A camera hangs in a tilting cradle, and two of these form its upright sides. Sizes are from the tilt axis, with the camera level.

- Shaft: a 25 mm nose that enters 1.5 mm, with four M3 threads on an 8.75 mm radius. A cable passes through its 10 mm centre. The pin on the cradle's far side has the same nose and holes.
- Cross bars: seats at 100 mm above and 74 mm below, each held by one M4 screw along the upright.
- Stop: a 3 mm pin stands out of the joint's face at 22.5 mm radius, 120° round from the upper arm. The side must run against it just past 30° one way and 90° the other.
- Load: 0.8 N m at the shaft, and about 14 N from camera and cradle.
- It must be stiff, since any flexing shows in the picture.
- 120 a year, used outdoors.

Stiffness and the stop settle this shape. It is a flat 6061 bar, 174 mm long, 16 mm wide and 8 mm thick, with a disc of 18 mm radius round the axis.

The 16 mm width makes the bar its own stop. At 22.5 mm radius its flank meets the pin about 25° before its centre line would, so the cradle stops at 35° and 95°, just past the range. The disc stays inside the pin.

- A 25.05 mm pilot, 1.5 mm deep, centres the side on the shaft. Four 3.4 mm holes and a 10 mm cable way complete the seat.
- Each end has an M4 thread, 11 mm deep. An 8 mm thickness leaves 2 mm of wall beside it.
- Two slots 7 mm wide lighten the bar and stop short of the threads. The 4.5 mm edges that remain keep most of its stiffness.

It is milled from flat bar, and the ends are tapped in a jig.

The model, in CadQuery:

```python
"""Cradle side. In the tilt joint's frame: x is up."""

import cadquery as cq

PITCH = {2.5: 0.45, 3: 0.5, 4: 0.7, 5: 0.8, 6: 1}  # ISO 261 coarse threads
CLEAR = {2.5: 2.9, 3: 3.4, 4: 4.5, 5: 5.5, 6: 6.6}  # ISO 273 medium clearance holes
FRONT_BEARING = (25, 28.8, 37, 7)
JOINT_BORE = 10
JOINT_GAP = 1
PILOT_DEPTH = 1.5
OUTPUT_HOLE_R = 8.75
SIDE_T = 8
SIDE_W = 16
CRADLE_LOW = -74
CRADLE_HIGH = 100


def tap(body, plane, d, depth):
    """Blind threads, with the drill three pitches deeper."""
    return (
        body.copyWorkplane(plane)
        .pushPoints([(0, 0)])
        .hole(d, depth)
        .copyWorkplane(plane)
        .pushPoints([(0, 0)])
        .hole(round(d - PITCH[d] + 0.01, 1), depth + 3 * PITCH[d])
    )


def window(x, width, length, corner):
    return (
        cq.Workplane("XY", origin=(x, 0, -JOINT_GAP))
        .rect(width, length)
        .extrude(-SIDE_T)
        .edges("|Z")
        .fillet(corner)
    )


seat = cq.Workplane("XY", origin=(0, 0, -JOINT_GAP))

side = (
    seat.circle(18)
    .extrude(-SIDE_T)
    .union(
        cq.Workplane("XY", origin=((CRADLE_LOW + CRADLE_HIGH) / 2, 0, -JOINT_GAP))
        .rect(CRADLE_HIGH - CRADLE_LOW, SIDE_W)
        .extrude(-SIDE_T)
    )
    .edges("|Z")
    .filter(lambda e: abs(e.Center().x) < 17)
    .fillet(8)
    .cut(window(53, 58, 7, 3.4))
    .cut(window(-38, 28, 7, 3.4))
)

# The pilot, screw holes and cable hole for the joint's shaft
side = (
    side.copyWorkplane(seat)
    .pushPoints([(0, 0)])
    .hole(FRONT_BEARING[0] + 0.05, PILOT_DEPTH)
    .copyWorkplane(seat)
    .polarArray(OUTPUT_HOLE_R, 45, 360, 4)
    .hole(CLEAR[3], SIDE_T)
    .copyWorkplane(seat)
    .pushPoints([(0, 0)])
    .hole(JOINT_BORE, SIDE_T)
)

side = tap(side, cq.Workplane("YZ", origin=(CRADLE_HIGH, 0, -JOINT_GAP - SIDE_T / 2)), 4, 11)
side = tap(side, cq.Workplane("ZY", origin=(CRADLE_LOW, 0, -JOINT_GAP - SIDE_T / 2)), 4, 11)

result = side
```
